Each pole of our relay has a springy arm that carries the moving contact; with three a relay that makes 900,000 a year. It is clamped on a seat 8 mm long, over two 1.5 mm pegs 4 mm apart. From the middle of the seat, the contact rivet (1.6 mm shank) sits 19.4 mm forward, and a stranded lead is soldered on 9 mm back.

At rest the seat is tilted 3 degrees to the fixed contacts, while the tip has to lie parallel to them. There the arm is bent 0.15 mm and should press with at least 0.15 N. Switched over, it is bent 0.3 mm the other way and may press with no more than 0.4 N, or the magnet can't hold it. It carries 10 A, and barriers leave 8 mm of width at the tip.

Spring and conductor in one piece suggests phosphor bronze, which is stamped in a progressive die and costs less than beryllium copper.

The free length from the clamp to the contact is about 15.4 mm. At 5.6 mm wide and 0.3 mm thick, the stiffness is 3 x 110,000 x 0.0126 / 15.4³ = 1.14 N/mm. That gives 0.17 N at rest and 0.34 N switched over, both inside the limits. Strip of 0.4 mm would press with 0.8 N, twice what is allowed. Bending stress at the clamp is only about 60 MPa.

The width leaves 1.2 mm to each barrier. At the peg holes, and in the 4 mm wide tail up to the lead's hole, 1.2 mm² is left for the current.

A bend just in front of the seat brings the tip parallel to the fixed contacts. The model shows it as 3 degrees, because the arm is drawn loaded. The die must bend the free arm by only 2.4 degrees: the 0.15 mm that it gives at rest, over the 14.6 mm from bend to contact, is 0.6 degrees. Stamped to 3 degrees, it would not press at all with the seat at its 3 degrees, and switched over it would press with 0.45 x 1.14 = 0.51 N, more than the 0.4 N allowed. The tail has a 1.4 mm hole for the lead's strands.

The model, in OpenSCAD:

```openscad
/*
Blade. Drawn as it sits at rest, pressed against its fixed contact, not as it leaves the die.

The origin is on the strip's underside where the bend starts, 4.8 mm in front of the seat's middle; the contact lies toward -X.
*/

$fn = 96;

SLIP = 0.1;  // pegs, rivets and shanks in their holes
PIVOT_X = 42.5;
SWING = 3;  // the seat rocks 3 degrees about this pivot; places named _AT count from it
SEAT_AT = -6.2;
SEAT_Z = 5;
PEG_D = 1.5;
PEG_PITCH = 4;
CONTACT_X = 17.2;
BLADE_W = 5.6;
BLADE_T = 0.3;
BLADE_TIP = 2.5;
BLADE_TAIL_W = 4;
BLADE_TAIL_L = 4;
KINK_AT = -11;
KINK_R = 2;
MOVING_SHANK = 1.6;
CORNER = 1;
CORNER_R = 0.5;
LEAD_AT = 2.8;
LEAD_HOLE = 1.4;
LAP = 1;  // the two outlines overlap this far past the bend, and the strip outruns them
KINK_X = PIVOT_X + KINK_AT * cos(SWING) + SEAT_Z * sin(SWING);
BLADE_L = KINK_X - CONTACT_X;
BLADE_ROOT = [[-LAP, BLADE_W / 2], [-KINK_AT, BLADE_W / 2], [CORNER - KINK_AT, BLADE_TAIL_W / 2],
              [BLADE_TAIL_L - KINK_AT, BLADE_TAIL_W / 2]];
BLADE_ROOT_HOLES = [for (s = [-1, 1]) [SEAT_AT - KINK_AT + s * PEG_PITCH / 2, 0, PEG_D + SLIP],
                    [LEAD_AT - KINK_AT, 0, LEAD_HOLE]];
BLADE_END = [[-BLADE_L - BLADE_TIP, BLADE_W / 2 - CORNER], [CORNER - BLADE_L - BLADE_TIP, BLADE_W / 2],
             [LAP, BLADE_W / 2]];
BLADE_END_HOLES = [[-BLADE_L, 0, MOVING_SHANK + SLIP]];

function reversed(list) = [for (i = [len(list) - 1 : -1 : 0]) list[i]];

// The corners [x, y] of a blank that is symmetric about its x axis.
function outline(half) = concat(half, [for (p = reversed(half)) [p[0], -p[1]]]);

// The arc that replaces corner p between its neighbours a and b.
function fillet(a, p, b, r) =
    let (
        u = (a - p) / norm(a - p),
        v = (b - p) / norm(b - p),
        h = acos(u * v) / 2,
        start = p + u * r / tan(h),
        stop = p + v * r / tan(h),
        c = p + (u + v) / norm(u + v) * r / sin(h),
        from = atan2(start[1] - c[1], start[0] - c[0]),
        sweep = (180 - 2 * h) * (cross(u, v) < 0 ? 1 : -1),
        n = ceil($fn * abs(sweep) / 360)
    )
    concat(
        [start],
        [for (i = [1 : 1 : n - 1]) c + r * [cos(from + sweep * i / n), sin(from + sweep * i / n)]],
        [stop]
    );

function rounded(pts, r) =
    let (n = len(pts))
    [for (i = [0 : n - 1]) each fillet(pts[(i + n - 1) % n], pts[i], pts[(i + 1) % n], r)];

// A point [x, z] of the side view, turned by angle about the bend's centre.
function turned(x, z, angle) = [
    x * cos(angle) - (z + KINK_R) * sin(angle),
    x * sin(angle) + (z + KINK_R) * cos(angle) - KINK_R
];

// The side view's line at height z above the underside, from tail to tip.
function strip_line(z) = concat(
    [[BLADE_TAIL_L - KINK_AT + LAP, z]],
    [for (i = [0 : 3]) turned(0, z, SWING * i / 3)],
    [turned(-BLADE_L - BLADE_TIP - LAP, z, SWING)]
);

module bent() {
    translate([0, 0, -KINK_R])
        rotate([0, -SWING, 0])
            translate([0, 0, KINK_R])
                children();
}

// The bent strip, wider and longer than the blade.
module strip() {
    rotate([90, 0, 0])
        linear_extrude(BLADE_W + 2 * LAP, center = true)
            polygon(concat(strip_line(0), reversed(strip_line(BLADE_T))));
}

// An outline with its holes, thick enough to reach through the strip.
module blank(half, holes) {
    translate([0, 0, -BLADE_T])
        linear_extrude(3 * BLADE_T)
            difference() {
                polygon(rounded(outline(half), CORNER_R));
                for (h = holes)
                    translate([h[0], h[1]])
                        circle(d = h[2]);
            }
}

intersection() {
    strip();
    union() {
        blank(BLADE_ROOT, BLADE_ROOT_HOLES);
        bent() blank(BLADE_END, BLADE_END_HOLES);
    }
}
```
